- Finger grip on the end of the lever that switches a magnetic base.
- It stands on the lever's flat top face, on a round end 8 mm across. This face is the datum.
- A countersunk M3 screw comes up through the lever on the knob's axis and reaches 3.5 mm above the face.
- A drive knob passes 11 mm above the face, so nothing may reach that high.
- In use, one finger pushes sideways with 0.7 N to leave "off" and about 2.5 N to leave "on" (estimates). Rough handling: 100 N sideways, 4 mm above the face.
- Touched many times a day, often with gloves, in a clean room: no flaking and no open pockets on top.
- 400 a year.

This is a small post that a finger pushes from either side, so it is round: 8 mm across to match the lever's end, and 8 mm high, which leaves 3 mm under the drive knob.

It is turned from stainless steel 303, which cuts freely and needs no plating that fingers could wear off. Thirty-two shallow flutes, 0.1 mm deep, are milled along the side for grip. The top edge has a 0.7 mm chamfer for the finger.

The M3 thread is blind, so the top stays closed. It is 4.5 mm deep, 1 mm more than the screw reaches, so the screw clamps the lever before it bottoms.

A push of 100 N at mid-height tries to tip the knob over the edge of its base, 3.7 mm from the axis. That pulls on the screw with 100 × 4 / 3.7 = 108 N, about 22 MPa in an M3.

CAD program (CadQuery, mm):

```python
"""Lever knob."""

import cadquery as cq


class Screw:
    """An ISO 4762 size with its holes."""

    def __init__(self, d, pitch, head, key, clear, bore):
        self.d = d
        self.pitch = pitch
        self.head = head
        self.key = key
        self.clear = clear
        self.bore = bore


class Knurl:
    """A straight knurl, cut as round flutes between bright lands."""

    def __init__(self, d, flutes, depth):
        self.d = d
        self.flutes = flutes
        self.depth = depth


M3 = Screw(3, 0.5, 5.5, 2.5, 3.4, 6)
EDGE = 0.3
LEVER_KNOB_D, LEVER_KNOB_H, LEVER_KNOB_EDGE, LEVER_KNOB_THREAD = 8, 8, 0.7, 4.5
LEVER_KNURL = Knurl(LEVER_KNOB_D, flutes=32, depth=0.1)
FLUTE_D = 1.5


def drilled(body, d, depth):
    return body.cut(cq.Workplane("XY").circle(d / 2).extrude(depth))


def tapped(body, size, depth):
    """Blind threads; the tap drill goes two pitches deeper."""
    body = drilled(body, size.d, depth)
    return drilled(body, size.d - size.pitch, depth + 2 * size.pitch)


def knurled(body, knurl, height):
    flutes = (
        cq.Sketch()
        .parray((knurl.d + FLUTE_D) / 2 - knurl.depth, 0, 360, knurl.flutes)
        .circle(FLUTE_D / 2)
        .clean()
    )
    return body.cut(cq.Workplane("XY").placeSketch(flutes).extrude(height))


knob = (
    cq.Workplane("XY")
    .circle(LEVER_KNOB_D / 2)
    .extrude(LEVER_KNOB_H)
    .faces("<Z")
    .edges()
    .chamfer(EDGE)
    .faces(">Z")
    .edges()
    .chamfer(LEVER_KNOB_EDGE)
)
knob = knurled(knob, LEVER_KNURL, LEVER_KNOB_H)
knob = tapped(knob, M3, LEVER_KNOB_THREAD)

result = knob
```
